Six of these go into each tank, 120 a year. Each keeps two upright PP plates apart and ties them together. One is a weir; the other is a baffle, 31.75 mm from it. Water falls through the space between them, which is 762 mm wide and holds two ribs, so take up little of it.

Heights are from the tank's floor. The baffle runs from 101.6 to 800.1 mm, and the weir from the floor to at least 711 mm. The rib is welded to the weir on the bench, along its length. The baffle goes on afterwards, when no nozzle fits between the plates; it can be welded to the rib only at its top edge and below its foot. Leave at least 70 mm free above the floor.

With one station drained, the water's whole push on a weir is 2,100 N, in either direction. The water is at 15 to 60 °C with dilute acids and caustic.

The awkward joint is the one to the baffle, which can be reached only at the two ends. I make the rib 723.9 mm long. Its top is flush with the baffle's, and its lower end reaches 25.4 mm below the baffle's foot, where a bead can be laid. That leaves 76 mm free above the floor.

Its depth is the gap itself, 31.75 mm, so the baffle can be clamped against it and is spaced without a gauge.

A thickness of 12.7 mm gives a stiff edge to weld. Two ribs then block 25 mm of a 762 mm passage, about 3 %. Even if two ribs took the weir's whole 2,100 N, the push on each would be 1,050 / (12.7 × 610), under 0.2 MPa over the height where weir and baffle overlap. A pull loads the end beads, which need testing.

PP welds to both plates. The rib is a plain bar sawn from a strip of sheet.

The part in build123d (millimetres):

```python
"""Rib, lying with its weir side on z = 0. In the tank +y is up, and y = 0 is the lower end, 76.2 above the tank's floor.

HEIGHT, RIM_Z and BAFFLE_Z are measured from the underside of the base, 19.05 below that floor.
"""

from build123d import *

IN = 25.4
HEIGHT = 33 * IN
PLATE = 0.75 * IN  # base, walls and rim
RIM_Z = HEIGHT - PLATE
DIVIDER = 0.5 * IN  # baffles, ribs and trough
CHUTE = 1.25 * IN
UNDERFLOW = 4 * IN
BAFFLE_Z = PLATE + UNDERFLOW
BAFFLE_H = RIM_Z - BAFFLE_Z
RIB_L = BAFFLE_H + 1 * IN
length = DIVIDER
height = RIB_L
thickness = CHUTE

with BuildPart() as sheet:
    Box(length, height, thickness, align=(Align.CENTER, Align.MIN, Align.MIN))

result = sheet.part
```
